Pilots change packs between flights, so a small quadcopter needs a reusable band that holds its battery underneath. From the centre of the bottom plate's underside, the band reaches the plate through two slots at x = ±11 mm, each 13.8 mm long and 2.0 mm wide in 1.0 mm sheet. Above the plate there is 3.9 mm of room before the circuit board. The pack lies against a pad 1.8 mm below the plate and measures from 28 x 17 mm to 31 x 25 mm in section. It weighs up to 82 g and pulls away with up to 6 N at full thrust. The band works outdoors, and 300 are needed a year. The workshop's printers take no flexible filament.

One band has to fit two very different packs, so it gets its reach from folds as well as from stretch. Eleven folds form an arch under the plate. Pulled flat it measures 99 mm, and the largest pack needs 93 mm. I estimate a pull of 13 N a side on the largest pack and 3 N on the smallest. From slot to pack, though, the band runs more sideways than down: its middle drops about 1.35 mm, over 4.5 mm on the largest pack and 3 mm on the smallest, so only 0.29 and 0.41 of the pull lifts. That holds the largest pack with 2 x 13 x 0.29 = 7.5 N, but the smallest with only 2 x 3 x 0.41 = 2.5 N, which misses the 6 N load by 3.5 N. The smallest pack therefore needs a firm packer, 5 mm thick and at most 20 mm wide, between it and the pad. The band then drops 6.35 mm over the same 3 mm and is drawn out to 79 mm, where I estimate 5 N a side: 2 x 5 x 0.9 = 9 N. The hold on both packs has to be tested.

The material is an elastic polyurethane resin, 90 Shore A. The band is printed standing on the edge of its folds, so that the pull runs along the layers. It is 12 mm wide, with a 0.9 mm wall.

Each end is a hollow eye with 0.6 mm walls. Empty, it folds flat and passes the 2.0 mm slot. A 1.5 mm rod, 17 mm long, pushed into its 1.4 mm bore then fills it to 2.7 mm. The rod is thinner than the slot is wide, but it lies on the plate and reaches 1.6 mm past each end of the slot, so the eye cannot slip back. The eye stands 2.1 mm above the plate, within the room below the board.

The model, in CadQuery:

```python
"""Battery strap. An arch of folds that stretches round the pack. x across the craft, y up from the plate's underside, z across the band."""

from math import asin, cos, degrees, radians, sin, sqrt
import cadquery as cq

PLATE = 1.0
STRAP_X = 11.0
STRAP_W, STRAP_WALL = 12.0, 0.9
STRAP_R, STRAP_FOLD, STRAP_FOLDS, STRAP_STEM = 12.95, 1.45, 11, 3.3  # 99 mm pulled flat; a 31 x 25 pack takes 93, a 28 x 17 pack 71
STRAP_PIN_D = 1.5
EYE_WALL, EYE_SLIT, EYE_FORK, EYE_GRIP = 0.6, 0.7, 0.3, 0.1  # a hollow eye at each end: it folds flat to pass the slot, until its pin fills it
EYE_Z = PLATE + STRAP_PIN_D / 2
STRAP_MIDDLE = -STRAP_STEM - sqrt((STRAP_R - STRAP_FOLD) ** 2 - STRAP_X**2)

trough_r = STRAP_R - STRAP_FOLD
middle = cq.Vector(0, STRAP_MIDDLE)
start = 90 - degrees(asin(STRAP_X / trough_r))
step = (180 + 2 * start) / (2 * STRAP_FOLDS)
fold_r = ((2 * STRAP_R * sin(radians(step / 2))) ** 2 + 4 * STRAP_FOLD**2) / (8 * STRAP_FOLD)
angles = [radians(start - k * step) for k in range(2 * STRAP_FOLDS + 1)]
out = [cq.Vector(cos(a), sin(a)) for a in angles]
crest = [1 if k % 2 else -1 for k in range(len(out))]
centres = [middle + way * (STRAP_R + c * (STRAP_FOLD - fold_r)) for way, c in zip(out, crest)]


def at_ends(y):
    return cq.Workplane("XY", origin=(0, y, -STRAP_W / 2)).rarray(2 * STRAP_X, 1, 2, 1)


def upright(low, high, width):
    return at_ends((low + high) / 2).slot2D(high - low + width, width, 90).extrude(STRAP_W)


band = cq.Sketch()
faces = []
for face in (-STRAP_WALL / 2, STRAP_WALL / 2):
    peaks = [p + way * (c * fold_r + face) for p, way, c in zip(centres, out, crest)]
    joins = [(a + b) * 0.5 + (b - a).normalized() * (c * face) for a, b, c in zip(centres, centres[1:], crest)]
    for k in range(1, len(joins)):
        band = band.arc(joins[k - 1], peaks[k], joins[k])
    for k in (0, -1):
        tangent = out[k].cross(cq.Vector(0, 0, -1 if k else 1))
        band = band.edge(cq.Edge.makeTangentArc(peaks[k], tangent, joins[k]))
    faces.append(peaks)
for k in (0, -1):
    band = band.segment(faces[0][k], faces[1][k])
band = band.assemble()

strap = (
    cq.Workplane("XY", origin=(0, 0, -STRAP_W / 2))
    .placeSketch(band)
    .extrude(STRAP_W)
    .union(upright(-STRAP_STEM, 0, 2 * EYE_WALL))
    .union(upright(-EYE_FORK, EYE_Z, EYE_SLIT + 2 * EYE_WALL))
    .union(at_ends(EYE_Z).circle(STRAP_PIN_D / 2 + EYE_WALL).extrude(STRAP_W))
    .cut(at_ends(EYE_Z).circle((STRAP_PIN_D - EYE_GRIP) / 2).extrude(STRAP_W))
    .cut(upright(-EYE_FORK, EYE_Z, EYE_SLIT))
)

result = strap
```
